A jointed arm holds the drip rail over the sharpener's stone. You have the link between the arm's last tube and the rail; we build 20 a year.

Datum: x = 0 on the rail's midplane, y = 0 at the front end of the rail's tongue (y to the rear), z = 0 on the tongue's top.

The tongue is 12 mm wide and 6 mm thick. Its top has a slot 8.4 mm wide and 1.5 mm deep, from the front to y 7.7. An M3 × 10 countersunk screw comes up through it at y 3.75. The rail's stem rises at y 14.

The tube is 8 mm thick. Its axis passes (0, −12, 14), going rearward, 42° down and 19° to the right, and it ends 10 mm further on.

A 6.4 mm water hose passes above, its axis at z 20.4 from y 1 rearward; further forward it comes down from above the tube. The load is the wet rail, under 1 N, and the odd knock.

Two directions meet here: a tube that comes in on a slant, and a level tongue. A block of 15 × 19.5 × 14 mm takes the tube, and a leg under its rear half stands on the tongue.

The tube is glued in an 8.2 mm blind bore whose floor sets how far it enters. So steep a bore breaks out at the top front edge, and the glue holds along the rest.

The leg is 12 mm wide like the tongue. A tenon under it, 8 mm wide, fills the slot and stops the rail from swinging, so one screw is enough. The screw runs in a brass insert set from below, and the rail comes off for cleaning.

The block's top is at z 17, just under the hose, which can lie on it.

PETG stands the water. The piece is printed on its side, so the layers run down the leg and a knock doesn't split them.

The part in build123d (millimetres):

```python
"""Hanger.

The brief's datum is at (0, 27, 48) here. The arm's places, from BALL_AT to FOREARM, count x from a plane 6 to the right of it.
"""

from build123d import *

EDGE = 1  # broken edges of the block
FINE = 0.5  # broken edges of the leg
PLAY = 0.2  # on diameter, round the glued tube
ROD = 8  # the arm's tube
DOWN = (0, 0, -1)
CUT = Mode.SUBTRACT


def middle(span):
    return (span[0] + span[1]) / 2


def length(span):
    return span[1] - span[0]


def around(centre, width):
    return centre - width / 2, centre + width / 2


def facing(point, way):
    """A place whose z axis points along way."""
    return Location(Plane(origin=point, z_dir=way))


def block(x, y, z, edge=0, mode=Mode.ADD):
    """A box between three spans, its edges broken."""
    with BuildPart(mode=Mode.PRIVATE) as box:
        with Locations((middle(x), middle(y), middle(z))):
            Box(length(x), length(y), length(z))
        if edge:
            chamfer(box.edges(), edge)
    add(box.part, mode=mode)


def prism(axis, outline, span, edge=0, mode=Mode.ADD):
    """An outline in the two other coordinates, extruded over a span of the axis."""
    plane = {"x": Plane.YZ.offset(span[0]), "y": Plane.XZ.offset(-span[1]), "z": Plane.XY.offset(span[0])}[axis]
    with BuildPart(mode=Mode.PRIVATE) as bar:
        with BuildSketch(plane):
            Polygon(*outline, align=None)
        extrude(amount=length(span), dir=plane.z_dir)
        if edge:
            chamfer(bar.edges(), edge)
    add(bar.part, mode=mode)


def turned(profile, place=Location(), mode=Mode.ADD):
    """A half section of (radius, height) points, revolved about the z axis of place."""
    with BuildPart(mode=Mode.PRIVATE) as body:
        with BuildSketch(Plane.XZ):
            Polygon(*profile, align=None)
        revolve(axis=Axis.Z)
    with Locations(place):
        add(body.part, mode=mode)


def bore(point, way, d, depth, lead=0):
    """A hole from point on a face that looks along way."""
    mouth = [(d / 2 + lead, 0), (d / 2, -lead)] if lead else [(d / 2, 0)]
    turned([(0, 0), *mouth, (d / 2, -depth), (0, -depth)], facing(point, way), CUT)


def insert_hole(point, way, d, depth):
    """The hole of a heat-set insert."""
    bore(point, way, d + 1, depth)


def clipped(x, y, corners):
    """A rectangle with its corners cut off by the four sizes, anticlockwise from (low x, low y)."""
    outline = []
    for (px, py), (sx, sy), c in zip(((x[0], y[0]), (x[1], y[0]), (x[1], y[1]), (x[0], y[1])),
                                     ((1, 1), (-1, 1), (-1, -1), (1, -1)), corners):
        pair = [(px, py + sy * c), (px + sx * c, py)]
        outline += (pair if sx == sy else pair[::-1]) if c else [(px, py)]
    return outline


RAIL_AT = -6
STEM = 12
TONGUE_FRONT = 27
TONGUE_Z = (42, 48)
HANGER_WIDE, HANGER_Y, HANGER_Z, HANGER_BREAK = 15, (15, 34.5), (51, 65), 2.5
LEG_Y, LEG_TENON = (TONGUE_FRONT, HANGER_Y[1]), (8, 1.5)
BALL_AT = (-95, 9, 72)
HEADING, RISE = -24.5, 6
ARM = Pos(BALL_AT) * Rot(0, 0, HEADING) * Rot(0, -RISE, 0)
ARM_ROD = 42
ARM_ROD_SEAT = ROD + PLAY
ELBOW_AT = 84
ELBOW = ARM * Pos(ELBOW_AT, 0, 0)
HANGER_EYE = Vector(RAIL_AT, HANGER_Y[0], 62)  # where the forearm enters the hanger
FOREARM_TURN, FOREARM_FROM = 98, (19, 3)  # the tube's root, from the elbow's axis: angle; radius and height
FOREARM_ROOT = (ELBOW * Rot(0, 0, FOREARM_TURN) * Pos(FOREARM_FROM[0], 0, FOREARM_FROM[1])).position
FOREARM = facing(FOREARM_ROOT, HANGER_EYE - FOREARM_ROOT)

with BuildPart() as hanger:
    prism("x", clipped(HANGER_Y, HANGER_Z, (0, 0, HANGER_BREAK, 0)), around(0, HANGER_WIDE), EDGE)
    block(around(0, STEM), LEG_Y, (TONGUE_Z[1], middle(HANGER_Z)), FINE)
    block(around(0, LEG_TENON[0]), LEG_Y, (TONGUE_Z[1] - LEG_TENON[1], TONGUE_Z[1] + EDGE), 0.3)
    insert_hole((0, middle(LEG_Y), TONGUE_Z[1] - LEG_TENON[1]), DOWN, 3, 7)
    with Locations(Pos(-RAIL_AT, 0, 0) * FOREARM):
        bore((0, 0, ARM_ROD / 2), DOWN, ARM_ROD_SEAT, ARM_ROD / 2)

result = hanger.part
```
